Closing the front of a beer tap's valve bore, this piece also stops the 10.92 mm piston that slides behind it. Measured from the housing's front face, the housing offers a recess 15 mm across and 2 mm deep, then an M12 x 1 thread down to 10.5 mm; the piston's flat end rests at 9.4 mm and has to be stopped at 8 mm, with up to 475 N when somebody leans on the handle. Air must pass in and out as the piston moves, the front stays in customers' view among chromed fittings, a plain screwdriver should remove it, and 20,000 are needed a year.

The plug is a small turned part in brass, chromed to match its surroundings. Its 14.8 mm head fills the recess and lies flush. The head seats on the recess's floor, so the plug's inner end always comes to 8 mm and the piston's stop needs no adjustment.

The thread starts behind a relief 10.6 mm across and 1.5 mm wide, which lets the head pull home. About 3.8 mm of full thread remains. Taking half of its cylinder as metal, 475 N gives 475 / (π × 11 × 3.8 / 2) = 7 MPa in shear, so a longer plug would gain nothing.

A 1.5 mm hole through the middle lets the space ahead of the piston breathe. The screwdriver slot is 1.5 mm wide and 1.5 mm deep, and crosses that hole.

The model, in CadQuery:

```python
"""Nose plug."""

import cadquery as cq

PLUG_THREAD = (12, 1)
PLUG_HEAD_D, PLUG_HEAD_L, PLUG_L = 15, 2, 8
PLUG_SLOT = 1.5
PLUG_HOLE_D = 1.5


def section(*corners):
    """Half the section of a round piece about z. A corner is (diameter, z)."""
    return cq.Workplane("XZ").polyline([(d / 2, z) for d, z in corners]).close()


def relief(thread):
    """Diameter and width of the groove that ends an outer thread."""
    d, pitch = thread
    return round(d - 1.4 * pitch, 1), max(1.5 * pitch, 1)


d, (neck_d, neck_l), head_d = PLUG_THREAD[0], relief(PLUG_THREAD), PLUG_HEAD_D - 0.2
plug = (
    section((PLUG_HOLE_D, 0), (head_d - 0.6, 0), (head_d, 0.3), (head_d, PLUG_HEAD_L), (neck_d, PLUG_HEAD_L), (neck_d, PLUG_HEAD_L + neck_l),
            (d, PLUG_HEAD_L + neck_l), (d, PLUG_L - 0.7), (d - 1.4, PLUG_L), (PLUG_HOLE_D, PLUG_L))
    .revolve(360, (0, 0, 0), (0, 1, 0))
    .cut(cq.Workplane("XY").box(PLUG_HEAD_D, PLUG_SLOT, PLUG_SLOT, centered=(True, True, False)))
)

result = plug
```
